Between the copper and the iron of a 400 V motor stands one liner in each stator slot.
- Slot: between two teeth 9.5 wide and 30 degrees apart, in a stack 60 long. Measured from the motor's axis along each tooth, the shoes' backs lie at 38.6 and the slot's back at 52.5. Corners have a radius of 0.75 at the back and 0.3 behind the shoes, and the mouth is 3 wide.
- Creepage from wire to iron: 4 mm at both ends of the stack.
- It goes in before winding and must leave the mouth open to the winding needle. A wedge pushed in later lies on it, behind the shoes.
- Winding temperature up to 140 C, class F.
- 144,000 a year.

Plain polyester film would age too fast at 140 C, so the liner is a laminate: PET film with aramid paper on both faces, 0.25 thick. It is die-cut flat and folded hot over a former. Pinched together it slides in, then springs open against the slot.

It is 68 long, the stack plus 4 mm at each end. One piece covers the back and both flanks, then folds in behind the shoes. These tails end 8.5 from the middle of the tooth, about 0.3 short of the shoe's tip, so they cover nearly all of the shoe and leave the mouth free. The wedge later presses on them and closes the gap. The corners at the back follow the slot's 0.75 radius, so no space is lost to the copper.

The part in CadQuery (millimetres):

```python
"""Slot liner. Lines the back and the flanks of a slot and the backs of both shoes, about +x."""

import math
import cadquery as cq

SHEET = 0.5
SHEETS = 120
STACK = SHEET * SHEETS
SLOTS = 12
SLOT_ANGLE = 360 / SLOTS
TOOTH_W = 9.5
SHOE_BACK = 38.6  # this and the next are measured along a tooth
SLOT_BACK = 52.5
SLOT_R = 0.75
LINER_T = 0.25
LINER_OUT = 4  # past each end of the stack: the creepage for 400 V
LINER_TAIL = 8.5  # folded in behind the shoe, to this far from the middle of the tooth


def polar(radius, angle):
    return radius * math.cos(math.radians(angle)), radius * math.sin(math.radians(angle))


def turned_by(point, angle):
    c, s = polar(1, angle)
    return (point[0] * c - point[1] * s, point[0] * s + point[1] * c, *point[2:])


LINER_L = STACK + 2 * LINER_OUT


def across_slot(side):
    """Corners of one side of a slot, given along and across its tooth, with their mirror images on the other side."""
    side = [turned_by(p, SLOT_ANGLE / 2) for p in side]
    return side, [(p[0], -p[1], *p[2:]) for p in reversed(side)]


def slot_middle(along, *radius):
    """Where two faces that lie so far along their teeth meet, in the middle of the slot."""
    return (along / polar(1, SLOT_ANGLE / 2)[0], 0, *radius)


def fold(inset, radius):
    flank = -TOOTH_W / 2 - inset
    near, far = across_slot([(SHOE_BACK + inset, -LINER_TAIL), (SHOE_BACK + inset, flank, radius), (SLOT_BACK - inset, flank, radius)])
    return [*near, slot_middle(SLOT_BACK - inset, radius), *far]


points = fold(0, SLOT_R) + fold(LINER_T, SLOT_R - LINER_T)[::-1]

liner = cq.Workplane("XY").polyline([p[:2] for p in points]).close().extrude(LINER_L)
for x, y, radius in (p for p in points if len(p) == 3):
    liner = liner.edges(cq.selectors.NearestToPointSelector((x, y, LINER_L / 2))).fillet(radius)

result = liner
```
